Two small pumps stand side by side behind the tank of a spraying drone. They need a shelf. Datum: the plane of the tank's mounting bosses, at the height of the pumps' feet, on the drone's centreline.

- Tank: two M6 threaded bosses at x ±60 mm, 38 mm above the pumps' feet.
- Pumps: upright, axes at x ±60, 50 mm behind the bosses. Each has four M4 through-bolts on a 76 mm circle, two on the fore-and-aft line and two across, with nuts below.
- Each pump weighs about 0.6 kg. A hard landing triples that.
- Suction hoses turn down behind, so reach no more than 110 mm back.
- Fertiliser and pesticide will drip on it.
- 5,000 a year, with as little tooling as possible.

Two pumps at three times their weight press down with 35 N, 50 mm from the tank. That is 1.8 N m, or about 6 MPa across a 3 mm section 208 mm long. Strength is no issue, so the cheapest sound shape wins: an extruded 6061-T6 angle, sawn to length, drilled in a jig and powder coated against the spray.

The level leg is 98 mm wide. The rearmost bolt lies 88 mm behind the bosses, which leaves 10 mm to the edge and stays clear of the hoses. The upright leg rises 56 mm and takes the two M6 screws at 38 mm.

The length of 208 mm puts the outer pump bolts, at x ±98, 6 mm from the ends. The eight pump holes are 4.5 mm and the two tank holes 6.6 mm, enough play for bosses in a plastic tank. A small bevel fills the inside corner, where the bending is greatest.

The part in FreeCAD (millimetres):

```python
"""Pump shelf."""

import math
import FreeCAD as App
import Part
from FreeCAD import Vector

BOTH = (-1, 1)
DOWN = Vector(0, 0, -1)
CLEAR = {3: 3.4, 4: 4.5, 5: 5.5, 6: 6.6, 8: 9}


def sin(degrees):
    return math.sin(math.radians(degrees))


def cos(degrees):
    return math.cos(math.radians(degrees))


def polar(radius, count, first=0):
    return [(radius * cos(first + 360 * k / count), radius * sin(first + 360 * k / count)) for k in range(count)]


def grid(xs, ys):
    return [(x, y) for x in xs for y in ys]


def pair(half, middle=0):
    return middle - half, middle + half


GEAR_Y = -45
TANK_Y = 150
NUT_HEAD = 3
SHELF_Z, SHELF_L, SHELF_W, SHELF_H, SHELF_T, SHELF_SCREWS = 170, 208, 98, 56, 3, grid(pair(60), (208,))
TANK_BACK = GEAR_Y - TANK_Y - NUT_HEAD
PUMP_X = 60
PUMP_Y = -248
PUMP_SCREWS = polar(38, 4)


def drill(at, along, d, depth):
    return Part.makeCylinder(d / 2, depth + 2, at - along, along)


SHELF = [(-SHELF_W, -SHELF_T), (0, -SHELF_T), (0, SHELF_H), (-SHELF_T, SHELF_H), (-SHELF_T, 2), (-SHELF_T - 2, 0), (-SHELF_W, 0)]
PUMP_HOLES = [drill(Vector(side * PUMP_X + x, PUMP_Y - TANK_BACK + y, 0), DOWN, CLEAR[4], SHELF_T) for side in BOTH for x, y in PUMP_SCREWS]
SHELF_HOLES = PUMP_HOLES + [drill(Vector(x, 0, z - SHELF_Z), Vector(0, -1, 0), CLEAR[6], SHELF_T) for x, z in SHELF_SCREWS]

profile = Part.makePolygon([Vector(-SHELF_L / 2, y, z) for y, z in SHELF + SHELF[:1]])
shelf = Part.Face(profile).extrude(Vector(SHELF_L, 0, 0))
shelf = shelf.cut(SHELF_HOLES)

result = shelf
Part.show(result)
```
